We need 2,000 a year of a post that holds a breaker's operating mechanism off its moulded pole base. Two of these carry the mechanism's lower end, and two others the upper end.

Take the boss on the base as datum. It holds an M8 threaded insert, 15 mm deep and flush with its face. The mechanism's flange lies 171 mm in front of that face; it is 5 mm thick with a 9 mm hole, and is bolted on from the front with an M8 x 20.

When the breaker is closed, three couplers push the mechanism away from the base with 1.1 kN each, so a post sees about 3 x 1.1 / 4 = 0.8 kN of pull, with shocks at each operation.

Wiring is tied to bought spring clips made for a 16 mm rod, 111 and 126 mm from the boss. The cases of two current sensors lie about 22 mm from the post's axis.

The wiring clips settle the diameter at 16 mm. That also leaves about 14 mm to the sensors' cases, and gives a broad shoulder on the boss. Bright bar comes in this size, so only the ends need machining. Free-cutting steel suits that, and the load is small.

The body is 171 mm long between its two seats. At the rear, an M8 stud is turned on the bar itself, which saves a separate stud and a second thread to work loose. It is 14 mm long, so it stops 1 mm short of the insert's end and the shoulder seats first. A 6.2 mm neck behind the thread lets the shoulder pull down flat. This is the weakest section: 800 N / 30 mm² = 27 MPa, before tightening.

The front end is tapped M8, 20 mm deep. The bolt reaches 15 mm into it through the flange, so it can't bottom.

The model, in CadQuery:

```python
"""Lower post."""

import cadquery as cq

BOSS_Y = 24
INSERT_LONG = 15
LOWER_POST = (195, 165)
POST_D = 16

lead = 0.4
end = LOWER_POST[0]

result = (
    cq.Workplane("XY")
    .circle(POST_D / 2)
    .extrude(end - BOSS_Y)
    .faces(">Z")
    .edges()
    .chamfer(lead)
    .faces(">Z")
    .workplane()
    .hole(8, 20)
    # neck and spigot below the post
    .faces("<Z")
    .workplane()
    .circle(6.2 / 2)
    .extrude(2)
    .faces("<Z")
    .workplane()
    .circle(8 / 2)
    .extrude(INSERT_LONG - 1 - 2)
    .faces("<Z")
    .edges()
    .chamfer(lead)
)
```
